Two ball bearings, 20 × 47 × 14, share one 47 mm bore in an aluminium housing and carry a cooker's drum spindle. Your ring keeps their outer rings apart.

Taking the front bearing's rear face as zero, the rear bearing begins at 12. The spindle has a 25 mm collar of that same length between the inner rings, so the two distances must agree, or the balls are loaded sideways. The bearings' shields and inner rings lie within 41 across and must not be touched. Thrust is at most the weight of drum and food, 83 N, when the mouth points up. The housing reaches about 110 °C. The ring is slid in by hand during assembly. 1,200 machines a year, one ring each.

What matters here is length and parallel ends. The ring is 12 long, with its second face held within 0.05 of the first, to match the collar between the inner rings.

The bore is 41, so it touches nothing but the outer rings. The outside is 46.9, which slides into the 47 bore by hand and still centres the ring. That leaves a wall of 2.95 and a section of about 407 mm²; 83 N on it is 0.2 MPa, so strength decides nothing.

I take 6061, like the housing: both grow alike with heat, and the 0.1 of clearance stays. It is turned and bored from tube, then parted off. Chamfers of 0.4 on the outer corners lead it in.

CAD program (FreeCAD, mm):

```python
"""Bearing spacer."""

import FreeCAD as App
import Part
from FreeCAD import Vector

BEARING_D = 47
BEARING_W = 14
RING_SHOULDER = 41
BEARING_Z = (-142, -168)


def chamfered(steps):
    """Diameters and heights (d, z) of a turned piece; a third number breaks that corner by so much."""
    points = []
    for k, (d, z, *broken) in enumerate(steps):
        here = Vector(d / 2, 0, z)
        near = [Vector(s[0] / 2, 0, s[1]) for s in (steps[k - 1], steps[(k + 1) % len(steps)])]
        points += [here + (n - here).normalize() * broken[0] for n in near] if broken else [here]
    return [(2 * p.x, p.z) for p in points]


def half_section(steps):
    """The half section of a turned piece, to revolve about z."""
    points = [Vector(d / 2, 0, z) for d, z in chamfered(steps)]
    return Part.Face(Part.makePolygon(points + points[:1]))


SPACER_L = BEARING_Z[0] - BEARING_Z[1] - BEARING_W
SPACER_STEPS = [(RING_SHOULDER, 0), (BEARING_D - 0.1, 0, 0.4), (BEARING_D - 0.1, SPACER_L, 0.4), (RING_SHOULDER, SPACER_L)]

spacer = half_section(SPACER_STEPS).revolve(Vector(0, 0, 0), Vector(0, 0, 1), 360)

result = spacer
Part.show(result)
```
